One side of a generator set's radiator core needs a plate that backs the outermost copper fin, ties the two brass end trays together and carries the fan's shroud; 400 are needed a year. Measured from the core's middle, the fin ends 229 mm out and is 50 mm deep, the trays' faces are 189 mm up and down, the shroud lies 30 mm behind with M6 screws 239 mm out at heights of −163, −74, −3 and 76 mm, and 30 mm in front M5 screws for a duct are 239 mm out at −165, 0 and 165 mm. A lug 40 mm high, level with 160 mm up, joins the rear and brings in 120 N fore and aft, 255 mm out, when the set is shoved at 1 g; the plate gets as hot as 95 °C.

The plate must be flat toward the fin and offer two faces for screws, so I make it a shallow channel with its flanges outward. It is cut and bent from 1.5 mm DC01, which solders to the brass trays and bears 95 °C easily. It fills the 378 mm between the trays.

The flanges are 60 mm apart over both, and 17 mm high. With the holes 239 mm out, an M6 nut clears the web and 3.7 mm of metal remains outside the hole. There every nut can be reached from the side. The rear one has four 6.6 mm holes, the front one three of 5.5 mm.

The lug's seat is weakest. If only its own 40 mm of plate resists, the web bends at 120 × 25 / (40 × 1.5² / 6) = 200 MPa, about the yield stress of DC01. The neighbouring metal and the upper tray help, but this must be tested.

The model, in build123d:

```python
"""Near side plate."""

from build123d import *

CUT = Mode.SUBTRACT
FORE = (1, 0, 0)
FAR = (0, 1, 0)
UP = (0, 0, 1)
WAY = {"x": FORE, "y": FAR, "z": UP}
CLEAR = {3: 3.4, 4: 4.5, 5: 5.5, 6: 6.6, 8: 9, 10: 11, 12: 13.5}
TUBES = 45
TUBE_T = 2
FIN_H = 8
CORE_HALF_H = 189
CORE_HALF_W = (TUBES * (TUBE_T + FIN_H) + FIN_H) / 2
SIDE_HALF, SIDE_EDGE, SIDE_T, SIDE_L, DUCT_SCREW_Z = 30, 246, 1.5, 2 * CORE_HALF_H, (-165, 0, 165)
SHROUD_SCREW_Y = 239
SHROUD_SCREW_Z = (-163, -74, -3, 76)


def about(middle, size):
    return middle - size / 2, middle + size / 2


def outline(*corners):
    """A polygon; a corner's third number is its radius, or its chamfer if negative."""
    with BuildSketch() as s:
        Polygon(*[c[:2] for c in corners], align=None)
        for u, v, size in [c for c in corners if len(c) > 2]:
            (fillet if size > 0 else chamfer)(s.vertices().sort_by_distance((u, v, 0))[0], abs(size))
    return s.sketch


def circles(d, places=((0, 0),), bore=0):
    with BuildSketch() as s:
        with Locations(*places):
            Circle(d / 2)
            if bore:
                Circle(bore / 2, mode=CUT)
    return s.sketch


def folded(path, t, r):
    """The section of a bent sheet: t thick to the left of path, r inside each bend."""
    points = [Vector(*p) for p in path]
    lefts = [Vector(0, 0, 1).cross((b - a).normalized()) for a, b in zip(points, points[1:])]
    one, other = [], []
    for p, a, b in zip(points, [lefts[0], *lefts], [*lefts, lefts[-1]]):
        q, turn = p + (a + b) * (t / (1 + a.dot(b))), a.cross(b).Z
        radii = ((), ()) if abs(turn) < 1e-6 else ((r + t,), (r,)) if turn > 0 else ((r,), (r + t,))
        one.append((p.X, p.Y, *radii[0]))
        other.append((q.X, q.Y, *radii[1]))
    return outline(*one, *reversed(other))


def pad(sketch, axis, span, mode=Mode.ADD, draft=0):
    start = {"x": Plane.YZ.offset(span[0]), "y": Plane.XZ.offset(-span[0]), "z": Plane.XY.offset(span[0])}[axis]
    extrude(start * sketch, amount=span[1] - span[0], dir=WAY[axis], taper=draft, mode=mode)


def drill(d, axis, span, places=((0, 0),)):
    pad(circles(d, places), axis, span, CUT)


side = -1

edge, web = SIDE_EDGE, CORE_HALF_W
path = [(-SIDE_HALF, edge), (-SIDE_HALF, web), (SIDE_HALF, web), (SIDE_HALF, edge)]
with BuildPart() as p:
    pad(folded([(side * x, side * y) for x, y in path], SIDE_T, SIDE_T), "z", about(0, SIDE_L))
    drill(CLEAR[6], "x", (-SIDE_HALF, 0), [(side * SHROUD_SCREW_Y, z) for z in SHROUD_SCREW_Z])
    drill(CLEAR[5], "x", (0, SIDE_HALF), [(side * SHROUD_SCREW_Y, z) for z in DUCT_SCREW_Z])

result = p.part
```
